- Joins the two blades of a pair of sewing scissors and sets how hard they are pressed together.
- Stack along the axis, from the top (mm): thrust washer, 6.2 bore, 11 across, 1 thick; thumb blade, 2.3 thick, round hole of 6; finger blade, 2.3 thick, hole of 6 with flats 5 apart; disc spring, 6.2 bore, 12.5 across.
- The thumb blade turns on the post with 0.02 to 0.08 of play. The finger blade must keep the post from spinning.
- The spring is 0.8 high when free. It must be held at 0.6, where it gives about 110 N, and must be able to follow wear of the blades.
- An M3 × 4 screw with a head of 8 enters from below and is tightened with 0.6 Nm. It carries the spring.
- Side load between the blades: up to 1,000 N.
- Damp hands. 300,000 a year.

The stack settles the length: 1 + 2.3 + 2.3 + 0.6 = 6.2 mm under the head. The screw seats hard on the post's end, so this length alone sets the spring, and I hold it to 0.02 mm each way.

The post is 304 stainless, cold headed with its flats, then turned and tapped. The shank is 5.95 mm, for 0.05 mm of play. The flats stay as headed, so they are 4.85 mm apart and still slide between the 5 mm flats at their largest. They run 0.3 mm past the finger blade, so the spring can draw the stack together as it wears.

The head is 11 mm across and covers the washer. The M3 thread ends 6 mm deep, with a relieved mouth of 3.2 mm that clears the run-out of the screw's thread.

At the joint between the blades about 18 mm² of steel remains round the thread, so 1,000 N gives some 55 MPa in shear.

CAD program (CadQuery, mm):

```python
"""Pivot post, head up. The origin is on its axis, halfway through the thickness of the finger blade."""

import cadquery as cq

BLADE_T = 2.3
PIVOT_D, KEY_FLATS, PIVOT_PLAY = 6, 5, 0.05  # the hole of each blade, and its flats in the finger blade
KEY_PLAY = 0.15  # the post's flats stay as headed, and the finger blade must slide on them
POST_D, FLATS, POST_CHAMFER = PIVOT_D - PIVOT_PLAY, KEY_FLATS - KEY_PLAY, 0.2
HEAD_D, HEAD_H, HEAD_CHAMFER = 11, 2.1, 0.4
TAKE_UP = 0.3  # the flats run on past the finger blade, so that the spring takes up wear
THREAD_D, THREAD_PITCH, THREAD_L, TAP_HOLE_L = 3, 0.5, 6, 6.8  # M3 coarse
RELIEF_D, RELIEF_L = 3.2, 0.8  # clears the run-out of the screw's thread
THRUST_T = 1
DISC_FREE_H = 0.8
DISC_SQUEEZE = 0.2  # presses the blades together with about 110 N
DISC_H = DISC_FREE_H - DISC_SQUEEZE
HEAD_Z, SHOULDER_Z, POST_END_Z = 1.5 * BLADE_T + THRUST_T, BLADE_T / 2 + TAKE_UP, -BLADE_T / 2 - DISC_H

piece = (
    cq.Workplane("XY", origin=(0, 0, POST_END_Z))
    .circle(POST_D / 2)
    .extrude(HEAD_Z - POST_END_Z)
    .edges("<Z")
    .chamfer(POST_CHAMFER)
    .faces(">Z")
    .workplane()
    .circle(HEAD_D / 2)
    .extrude(HEAD_H)
    .edges(">Z")
    .chamfer(HEAD_CHAMFER)
)

flats = (
    cq.Workplane("XY", origin=(0, 0, SHOULDER_Z))
    .rarray(FLATS + POST_D, 1, 2, 1)
    .rect(POST_D, POST_D)
    .extrude(POST_END_Z - SHOULDER_Z)
)

result = (
    piece.cut(flats)
    .faces("<Z")
    .workplane()
    .cboreHole(THREAD_D - THREAD_PITCH, THREAD_D, THREAD_L, TAP_HOLE_L)
    .faces("<Z")
    .workplane()
    .hole(RELIEF_D, RELIEF_L)
)
```
